Two shafts in a robot's wrist cross at 90° and must turn together 1:1, through a pair of equal gears, with 12 N m at peak, up to 283 rpm and hardly any backlash. From the crossing point, each shaft ends at 14 mm with an M5 thread and has a seat 12 mm across its corners and 10 mm across four flats up to 26 mm, where the inner ring of a 12 × 28 × 8 mm bearing, or on one shaft a spacer, begins; a selected shim ring, 16 mm across and nominally 0.5 mm thick, lies against it. The gear turns in a 38 mm bore, and beyond 19 mm from the crossing point in a 28 mm one. It runs in grease; we need 800 a year and can't grind teeth.

Without tooth grinding, a quench after cutting would spoil the mesh. I turn the blank from tempered 31CrMoV9, mill the teeth to size and nitride it, which hardens the flanks and keeps their shape. Only the square is ground afterwards.

Thirteen teeth of module 2.5 give a 32.5 mm pitch diameter and 35.3 mm over the tips, inside the 38 mm bore. The face is 6.5 mm wide. Behind the teeth the hub drops to 22 mm for the narrower bore.

A 10 mm square hole drives without the play of a key. Over 11.5 mm of length, 12 N m presses on its flats with about 71 MPa. The hole's corners have a 1.5 mm radius, and about 4 mm of steel is left under the tooth roots.

A 17.5 mm collar at the back bears on the shim, which sets the backlash. The front is recessed to 13.5 mm from the crossing point for a washer and M5 screw; this is 0.5 mm beyond the shaft's end, so the screw clamps the gear.

CAD program (CadQuery, mm):

```python
"""Mitre gear."""

import math
import cadquery as cq


def sin(degrees):
    return math.sin(math.radians(degrees))


def cos(degrees):
    return math.cos(math.radians(degrees))


STUB = 0.8
ROOT_EASE = 0.42
BACKLASH = 0.02
SHIM = 0.5
GEAR_SQUARE = (12, 10, 1.5)  # a four-sided shaft seat: over its corners, across its flats, the radius of the hub's corners
MITRE_MODULE = 2.5
ROLL_TEETH = 13
ROLL_FACE = 6.5
MITRE_FRONT = 13.5
MITRE_BACK = 26


def square_hole(top, square, depth):
    """Under the height top, countersunk over the shaft's corners."""
    d, flats, corner = square
    lead = (d - flats) / 2 + 0.2
    hole = (
        cq.Workplane("XY", origin=(0, 0, top - depth))
        .rect(flats, flats)
        .extrude(depth)
        .edges("|Z")
        .fillet(corner)
    )
    lead_in = cq.Solid.makeCone(flats / 2, flats / 2 + lead, lead, pnt=cq.Vector(0, 0, top - lead))
    return hole.union(cq.Workplane(obj=lead_in))


def spaced(first, last, count=10):
    return [first + (last - first) * k / (count - 1) for k in range(count)]


def on_cone(teeth, height, along=1):
    """(radius, z) on a mitre gear with its apex at the origin: height in modules over the pitch cone, along as a share of the cone distance."""
    r, rise = MITRE_MODULE * teeth / 2, height * MITRE_MODULE * sin(45)
    return along * (r + rise), along * (r - rise)


def mitre_flank(teeth):
    """Points of a spherical involute at the heel from root to tip, on the +y flank of the gap that lies on +x."""
    base, reach = math.asin(sin(45) * cos(20)), MITRE_MODULE * teeth / 2 / sin(45)

    def roll(cone):
        arc = math.acos(min(1, math.cos(cone) / math.cos(base)))
        return arc / math.sin(base) - math.atan(math.tan(arc) / math.sin(base))

    points = []
    for height in (-1.1, *spaced(-0.97, 1)):
        cone = math.atan2(*on_cone(teeth, height))
        turn = (math.pi + BACKLASH / MITRE_MODULE) / (2 * teeth) + roll(cone) - roll(math.pi / 4)
        ray = cq.Vector(math.sin(cone) * math.cos(turn), math.sin(cone) * math.sin(turn), math.cos(cone))
        points.append(ray * (reach / ray.dot(cq.Vector(sin(45), 0, cos(45)))))
    return points


def toe_share(teeth, face):
    return 1 - face * sin(45) / (MITRE_MODULE * teeth / 2)


def mitre_rim(teeth, face):
    """The blank's corners from the toe's root over the tips to the heel's root."""
    toe = toe_share(teeth, face)
    return [on_cone(teeth, -1.45, toe), on_cone(teeth, STUB, toe), on_cone(teeth, STUB), on_cone(teeth, -1.6)]


def mitre_gap(teeth, face):
    """The cutter for the gap that lies on +x."""

    def section(share):
        root, *near = [p * share for p in mitre_flank(teeth)]
        floor = [cq.Vector(root.x, side * (root.y - ROOT_EASE * share), root.z) for side in (-1, 1)]
        far = [cq.Vector(p.x, -p.y, p.z) for p in near]
        r, z = on_cone(teeth, 2, share)
        crest = cq.Vector(r, 0, z)
        return cq.Wire.assembleEdges([
            cq.Edge.makeSpline(near),
            cq.Edge.makeLine(near[-1], crest),
            cq.Edge.makeLine(crest, far[-1]),
            cq.Edge.makeSpline(far[::-1]),
            cq.Edge.makeLine(far[0], floor[0]),
            cq.Edge.makeLine(floor[0], floor[1]),
            cq.Edge.makeLine(floor[1], near[0]),
        ])

    return cq.Workplane(obj=cq.Solid.makeLoft([section(toe_share(teeth, face) - 0.04), section(1.03)], True))


def mitre_blank():
    rim, r, back = mitre_rim(ROLL_TEETH, ROLL_FACE), GEAR_SQUARE[1] / 2 - 0.1, MITRE_BACK - SHIM
    rim[0] = (sum(rim[0]) - MITRE_FRONT, MITRE_FRONT)
    return (
        cq.Workplane("XZ")
        .polyline([(r, MITRE_FRONT), *rim, (11, rim[-1][1]), (11, back - 1), (8.75, back - 1), (8.75, back), (r, back)])
        .close()
        .revolve(360, (0, 0, 0), (0, 1, 0))
        .cut(square_hole(back, GEAR_SQUARE, back))
    )


gear = mitre_blank()
gap = mitre_gap(ROLL_TEETH, ROLL_FACE)
for k in range(ROLL_TEETH):
    gear = gear.cut(gap.rotate((0, 0, 0), (0, 0, 1), 180 + 360 * k / ROLL_TEETH))

result = gear
```
